Close the outer end of a drone's left wing, and fill the trailing edge between the aileron's end and the tip. Needed: 200 a year.

- Datum: x aft from the wing's reference point, y outboard from the keel.
- The wing's skins are 0.5 thick. They end at y 1,478, open, with no core or rib beyond y 1,390. Their rear web stands 1.3 ahead of the hinge line, which starts at x 143 at the keel and sweeps back 4.7°.
- The aileron ends square to the hinge, near y 1,398. It is 52 deep behind the hinge, and its edge is 1.2 thick. It swings 20° each way and mustn't rub.
- The leading edge runs through x 100 at y 1,400, 178 at 1,480 and 252 at 1,500. Half span: 1,500 at most.
- The tip takes the first knock when a wing touches the ground.

The shape is an L seen from above: a rounded cap beyond the skins, and a wedge that runs inboard behind them to the aileron. A plug on the cap reaches into the skins. Every section differs and the edges are thin, which suits PA12 printed from powder. It needs no tool, and nylon takes knocks without splintering.

The sections continue the wing's own curves and shrink toward y 1,499.7, so the outline rounds off smoothly inside the span limit. The trailing edge keeps the aileron's 1.2 mm until it fades at the tip.

The piece is solid, because it is small and takes the first knock. A hollow could lose its powder through the plug's hidden end, but its thin walls would dent sooner.

Its inner faces stand 0.12 mm off the skins' end and rear web, for glue. Of these, only the web gives the glue a real face. At their end the skins are open and 0.5 mm thick, which leaves about 90 mm² of edge to glue. Without more, a knock on the tip's nose can tear that open and peel the wedge off the web. So the plug reaches 14 mm into the skins, 0.2 mm clear of their inside for glue, and gives the glue about 2,500 mm² more. It stops about 4 mm short of the leading edge and of the web. That keeps it clear of the glue squeezed out of the skins' seams, and lets the powder out between plug and wedge. It adds about 17 g. The plug widens inboard as the wing does, so the tip must be laid into the lower skin before the upper one is bonded on. Toward the aileron it is cut square to the hinge with a 1 mm gap, which stays the same as the aileron swings.

The part in build123d (millimetres):

```python
"""Wing tip left. It is drawn as the right one, with y outboard, and then mirrored, so it lies at negative y."""

import math
from bisect import bisect
from functools import cache
from build123d import *

HALF_SPAN = 1500
LEADING = [(0, -222), (138, -187), (300, -149), (510, -106), (700, -76), (900, -42), (1100, -2), (1200, 24), (1300, 56), (1400, 100),
           (1450, 138), (1480, 178), (1494, 214), (1500, 252)]  # y, x
HINGE_X, HINGE_SWEEP, HINGE_GAP = 143, 4.7, 1.3
WING_HIGH = {1: 0.085, -1: 0.04}  # of the chord, above and below it
TIP_STATIONS = [1380, 1405, 1427, 1446, 1461, 1473, 1483, 1490, 1495, 1498, 1499.7]
TIP_FROM = 1400
SKIN_END = 1478
SKIN, GLUE = 0.5, 0.2
TIP_PLUG_L, TIP_PLUG_BACK = 14, 4  # how far the plug reaches into the skins, and stops ahead of their rear web
FLAP_C = 52
FLAP_T = 12
FLAP_EDGE = 1.2
AILERON_Y = 650
AILERON_L = 750
END_GAP = 1
FAR = 4000


def tan(a):
    return math.tan(math.radians(a))


def table(rows, x):
    """The row at x, on curves that pass through the given rows and never overshoot them."""
    steps = [b[0] - a[0] for a, b in zip(rows, rows[1:])]
    rates = [[(v - u) / h for u, v in zip(a[1:], b[1:])] for a, b, h in zip(rows, rows[1:], steps)]
    inner = [[3 * (g + h) / ((2 * h + g) / p + (h + 2 * g) / q) if p * q > 0 else 0 for p, q in zip(a, b)]
             for a, b, g, h in zip(rates, rates[1:], steps, steps[1:])]
    slopes = [rates[0], *inner, rates[-1]]
    k = min(max(bisect([r[0] for r in rows], x) - 1, 0), len(steps) - 1)
    h = steps[k]
    t = min(max((x - rows[k][0]) / h, 0), 1)
    past = x - rows[k][0] - t * h
    return [(1 + 2 * t) * (1 - t) ** 2 * a + t * (1 - t) ** 2 * h * p + t * t * (3 - 2 * t) * b + t * t * (t - 1) * h * q + past * (p if past < 0 else q)
            for a, b, p, q in zip(rows[k][1:], rows[k + 1][1:], slopes[k], slopes[k + 1])]


def spline(points):
    return Edge.make_spline(list(points), parameters=list(range(len(points))))


def closed(*items):
    """A closed wire through edges and points, with straight lines where they don't meet."""
    ends = [(i @ 0, i @ 1) if isinstance(i, Edge) else (Vector(i), Vector(i)) for i in items]
    edges = []
    for item, (_, end), (start, _) in zip(items, ends, ends[1:] + ends[:1]):
        edges += [item] if isinstance(item, Edge) else []
        edges += [Edge.make_line(end, start)] if (end - start).length > 1e-5 else []
    return Wire(edges)


def slab(x=(-FAR, FAR), y=(-FAR, FAR), z=(-FAR, FAR)):
    (x0, x1), (y0, y1), (z0, z1) = sorted(x), sorted(y), sorted(z)
    return Solid.make_box(x1 - x0, y1 - y0, z1 - z0, Plane((x0, y0, z0)))


def across(shape, plane=Plane.XZ):
    return shape.mirror(plane)


def naca(u):
    """Thickness along a four-digit section, 1 at its thickest."""
    return 2.969 * math.sqrt(u) - 1.26 * u - 3.516 * u ** 2 + 2.843 * u ** 3 - 1.015 * u ** 4


def foil(lead, rear, flap, high, edge):
    """One side of a section from the leading edge (0) to the rear web (1), where it is edge high."""
    u = (rear - lead) / (rear - lead + flap)
    return lambda s: Vector(lead + s * (rear - lead), 0, high * naca(u * s) + (edge - high * naca(u)) * s * s)


def hinge_x(y):
    return HINGE_X + y * tan(HINGE_SWEEP)


def tip_round(y):
    """1 along the wing, falling to 0 round its tip."""
    return math.sqrt(1 - (max(y - TIP_FROM, 0) / (HALF_SPAN - TIP_FROM + 2)) ** 3)


def wing_foil(y, side):
    lead, rear, flap = table(LEADING, y)[0], hinge_x(y) - HINGE_GAP, FLAP_C * tip_round(y)
    return foil(lead, rear, flap, WING_HIGH[side] * (rear - lead + flap), FLAP_T / 2 * tip_round(y))


def foil_points(line, grow, end=1.0, rake=0.0, steps=14):
    """Points along one side, grown outward; rake is the leading edge's sweep, as a slope."""
    points = []
    for k in range(steps + 1):
        s = end * (k / steps) ** 2
        way = (line(min(s + 1e-4, 1)) - line(max(s - 1e-4, 0))).normalized() if k else Vector(0, 0, 1)
        points.append(line(s) + Vector(-way.Z, 0, way.X) * grow * math.hypot(1, rake * (1 - s) * way.Z))
    return points


def full_section(upper, lower, y, flap, edge, grow=0.0, breaks=()):
    """A whole section with its trailing wedge, flap long and edge thick at each side of its round end. breaks: the points at which its curve is divided."""
    above, below = ([Vector(p.X, y, side * p.Z) for p in foil_points(line, grow)] for line, side in ((upper, 1), (lower, -1)))
    x, r = upper(1).X + flap, edge + grow
    points = above[::-1] + below[1:]
    curve, ends = spline(points), [0, *breaks, len(points) - 1]
    parts = [curve.trim(points[a], points[b]) for a, b in zip(ends, ends[1:])] if breaks else [curve]
    return closed(*parts, Edge.make_three_point_arc((x, y, -r), (x + r, y, 0), (x, y, r)))


def rake_at(y):
    return table(LEADING, y + 0.5)[0] - table(LEADING, y - 0.5)[0]


def plug_section(y):
    """The room inside the skins at y, less the glue, clear of their seams at the nose and the rear web."""
    sides = []
    for side in (1, -1):
        line = wing_foil(y, side)
        points = foil_points(line, -SKIN - GLUE, 1 - TIP_PLUG_BACK / (line(1).X - line(0).X), rake_at(y))
        sides.append([Vector(p.X, y, side * p.Z) for p in points[3:]])  # the first three lie round the nose
    above, below = sides
    return closed(spline(above[::-1]), spline(below))


def hinge_place(y, side=1):
    """On the wing's hinge line, in the wing's frame."""
    return Pos(hinge_x(y), side * y, 0) * Rot(0, 0, -side * HINGE_SWEEP)


@cache
def make_wing_tip_right():
    sections = []
    for y in TIP_STATIONS:
        edge = FLAP_EDGE / 2 * min(1, 2 * tip_round(y))
        sections.append(full_section(wing_foil(y, 1), wing_foil(y, -1), y, (FLAP_C + HINGE_GAP) * tip_round(y) - edge, edge))
    aileron_end = hinge_place(AILERON_Y) * Pos(0, AILERON_L + END_GAP, 0)
    with BuildPart() as part:
        add(Solid.make_loft(sections) & aileron_end * slab(y=(0, FAR)))
        add(aileron_end * slab(x=(-FAR, -HINGE_GAP + 0.12)) & slab(y=(0, SKIN_END + 0.12)), mode=Mode.SUBTRACT)
        add(Solid.make_loft([plug_section(y) for y in range(SKIN_END - TIP_PLUG_L, SKIN_END + 3, 4)]))  # the plug, rooted 2 deep in the cap
    return part.part


piece = make_wing_tip_right()

with BuildPart() as part:
    add(across(piece))

result = part.part
```
